This plate joins the battery bay to the foot of the camera mast, on the robot's left, and takes the rear damper's push.

Datum: x from the centre plane, y back from the bay's rear wall, z from the ground. Joints:
- Bay wall, y 0: 6 mm rivets at x 74, z 320, 380 and 440.
- Mast plate, underside at z 620: M6 screws from above at x 74, y 164 and 359.
- Floor pan, whose upright edge ends at x 92: 6 mm rivets at z 527, y 194 and 334.
- Damper cross bar, 24 mm, at y 118, z 485, with a shoulder against x 92.

The bar pushes with 2 kN, upward and 17° forward. A deck at z 470 to 474 reaches back to y 96; its slot for this plate is 6 mm wide and starts at y 46. Behind y 200 the drive unit swings up to z 430. Two cable runs need tying here. Wet below. 100 a year.

All joints lie on three faces at right angles, so one sheet with two bends can reach them. I use 4 mm 5052, which bends without cracking, laser-cut and hard anodised against the wet.

The web stands between x 92 and 96. A front flange takes the bay rivets, and a top flange holds two clinch nuts for the mast plate. The web starts 156 mm deep at the bay. It stops at z 456 there, below the deck, then climbs back and up through the slot to a long upper part whose lower edge lies at z 505, clear of the drive unit.

The damper turns the plate about the bay rivets with about 287 N m. Over 4 × 156²/6 mm³ that is 18 MPa. Where the web turns upward it is only 96 mm deep, and the 145 N m left there gives 24 MPa. The bar's hole is 24.3 mm, and its edge bears 2,000/(24.3 × 4) = 21 MPa. Pairs of slots take the cable ties, so no clips are needed.

The model, in FreeCAD:

```python
"""Left pedestal side. Here y counts back from the front axle, so the bay's rear wall, the brief's y 0, lies at y 626."""

import math

import FreeCAD as App
import Part
from FreeCAD import Vector

X, Y, Z = Vector(1, 0, 0), Vector(0, 1, 0), Vector(0, 0, 1)
BOTH = (1, -1)
COVER_WALL = 4
COVER_TOP = 632
SHEET, BEND_R, FLANGE, GAUGE = 4, 5, 34, 22  # GAUGE: from a flange's back to its holes
SETBACK = SHEET + BEND_R
BAY_Y = 443
BAY_HALF_LENGTH = 179
FRAME_TOP = 470
BAY_REAR = BAY_Y + BAY_HALF_LENGTH + SHEET
RIVET_HOLE = 6.2
PEDESTAL_HALF, PEDESTAL_END, PEDESTAL_FLOOR = 96, 1000, 505  # outside the side plates
PEDESTAL_ROW = PEDESTAL_HALF - GAUGE
PEDESTAL_RIVETS_Z, PEDESTAL_RIVETS_Y = (320, 380, 440), (820, 960)
PLATE_T = 8
PLATE_TOP = COVER_TOP - COVER_WALL
PEDESTAL_TOP = PLATE_TOP - PLATE_T
PLATE_SCREWS = [(PEDESTAL_ROW, y) for y in (790, 985)]
LOWER_PIVOT, LOWER_BALL = Vector(66, 0, 186), Vector(291, 0, 143)
HEAD_T = 22
LUG_H = 19
LUG_X = 104
BRIDGE_H = 30
DAMPER_TOP = Vector(120, 0, FRAME_TOP + BRIDGE_H / 2)
SWING_PIVOT = Vector(0, 675, 175)
RAIL = (30, 20, 2.5)
CROSS_Y = 830
REAR_DAMPER_FOOT, REAR_DAMPER_LEAN = Vector(130, CROSS_Y, SWING_PIVOT.z + RAIL[1] / 2 + LUG_H), 17
LOWER_ARM = App.Placement(LOWER_PIVOT, App.Rotation(LOWER_BALL - LOWER_PIVOT, Y, (LOWER_BALL - LOWER_PIVOT).cross(Y), "XZY"))
DAMPER_FOOT = LOWER_ARM.multVec(Vector(LUG_X, 0, HEAD_T / 2 + LUG_H))
DAMPER_L = (DAMPER_TOP - DAMPER_FOOT).Length
REAR_DAMPER_TOP = REAR_DAMPER_FOOT + App.Rotation(X, REAR_DAMPER_LEAN).multVec(Z) * DAMPER_L
TIES = {  # bridges for cable ties: the point on the sheet's face, the way the cables run, and the face's normal
    "drop": (Vector(PEDESTAL_HALF - SHEET, 690, 390), Z, -X),
    "left coax": (Vector(PEDESTAL_HALF, 755, 556), Y, X)}
CLINCH_HOLE = 8.7


def outline(points, origin, u, v):
    """A face through corners (u, v), or (u, v, radius) where they are rounded."""
    corners = [origin + u * p[0] + v * p[1] for p in points]
    bends = []
    for i, p in enumerate(points):
        corner = corners[i]
        if len(p) == 2:
            bends.append([corner])
            continue
        radius = p[2]
        back = (corners[i - 1] - corner).normalize()
        ahead = (corners[(i + 1) % len(corners)] - corner).normalize()
        half = back.getAngle(ahead) / 2
        reach = radius / math.tan(half)
        middle = corner + (back + ahead).normalize() * (radius / math.sin(half) - radius)
        bends.append([corner + back * reach, middle, corner + ahead * reach])
    edges = []
    for bend, following in zip(bends, bends[1:] + bends[:1]):
        if len(bend) == 3:
            edges.append(Part.Arc(*bend).toShape())
        edges.append(Part.LineSegment(bend[-1], following[0]).toShape())
    return Part.Face(Part.Wire(edges))


def oblong(u0, u1, v0, v1, radius):
    """The corners of a rectangle."""
    return [(u, v, radius) for u, v in ((u0, v0), (u1, v0), (u1, v1), (u0, v1))]


def holes(points, way, d, depth):
    """A cylinder from each point along way."""
    return [Part.makeCylinder(d / 2, depth, p, way) for p in points]


def flange(start, end, out, up):
    """Bends a flange toward up from a frame sheet's edge; start and end lie on the face outside the bend."""
    section = [(-1, 0), (SETBACK, 0, BEND_R + SHEET), (SETBACK, FLANGE),
               (SETBACK - SHEET, FLANGE), (SETBACK - SHEET, SHEET, BEND_R), (-1, SHEET)]
    return outline(section, start, out, up).extrude(end - start)


def tie_bridges():
    """Two slots for each cable tie."""
    return [outline(oblong(-4, 4, s * 6 - 2, s * 6 + 2, 1), at, along, up.cross(along)).extrude(up * -SHEET)
            for at, along, up in TIES.values() for s in BOTH]


start, top = BAY_REAR + SETBACK, PEDESTAL_TOP - SETBACK
side = outline([(start, 300), (660, 300, 10), (772, 452, 30), (790, PEDESTAL_FLOOR, 10), (PEDESTAL_END, PEDESTAL_FLOOR, 5),
                (PEDESTAL_END, top), (760, top), (760, 600, 10), (664, 456, 10), (start, 456)],
               Vector(PEDESTAL_HALF - SHEET, 0, 0), Y, Z).extrude(X * SHEET)
side = side.multiFuse([
    flange(Vector(PEDESTAL_HALF, start, 300), Vector(PEDESTAL_HALF, start, 456), -Y, -X),
    flange(Vector(PEDESTAL_HALF, 760, top), Vector(PEDESTAL_HALF, PEDESTAL_END, top), Z, -X),
]).removeSplitter()

cuts = holes([Vector(PEDESTAL_ROW, BAY_REAR, z) for z in PEDESTAL_RIVETS_Z], Y, RIVET_HOLE, SHEET)
cuts += holes([Vector(PEDESTAL_HALF, y, PEDESTAL_FLOOR + GAUGE) for y in PEDESTAL_RIVETS_Y], -X, RIVET_HOLE, SHEET)
cuts += holes([REAR_DAMPER_TOP], -X, 24.3, 40)
cuts += holes([Vector(x, y, PEDESTAL_TOP) for x, y in PLATE_SCREWS], -Z, CLINCH_HOLE, SHEET)
cuts += tie_bridges()

result = side.cut(cuts).removeSplitter()
Part.show(result)
```
